Under the sheet-steel cover of an outdoor nest box goes a structural roof panel, which we need 20,000 times a year. The cover is a tray turned upside down: 109 mm wide and 121 mm front to back inside, with 0.5 mm inside bend radii and skirts reaching 13 mm below its top. Nails through the front and rear skirts enter this panel 7 mm below its top face. The panel is glued to the sloping tops of two side walls, 84 mm apart over their outer faces, and to a back wall 60 mm wide between them. The side walls have upright grain and swell front to back. A 4 kg cat may sit at the front edge, up to 33 mm ahead of a wall.

A plain rectangle of 12 mm pine does this, crosscut square and left without holes. Its grain runs from side to side. That way it swells front to back together with the side walls, and the cover's nails enter side grain at the front and rear edges.

The cat then bends the front overhang across the grain, the weak direction: 40 x 33 = 1,320 N mm. If only half the width works, the stress is 1,320 / (54 x 12² / 6) = 1.0 MPa, against roughly 3 for pine.

At 108 x 120 mm the board matches the flat between the cover's bends, so its square corners don't ride on the radii, and it has 0.5 mm of room on each side. Its thickness leaves the skirts 1 mm longer than the board is deep, so they drip clear of its lower edge.

CAD program (CadQuery, mm):

```python
"""Roof board. Its grain runs from side to side, so it swells and shrinks with the side walls."""

import cadquery as cq

BOARD = 12
COVER_WIDTH = 110
COVER_LENGTH = 122
SHEET, COVER_BEND = 0.5, 0.5  # the cover's sheet thickness and inside bend radius
ROOF_WIDTH, ROOF_LENGTH = (size - 2 * (SHEET + COVER_BEND) for size in (COVER_WIDTH, COVER_LENGTH))

roof = cq.Workplane("XY").box(ROOF_WIDTH, ROOF_LENGTH, BOARD, centered=(True, True, False))

result = roof
```
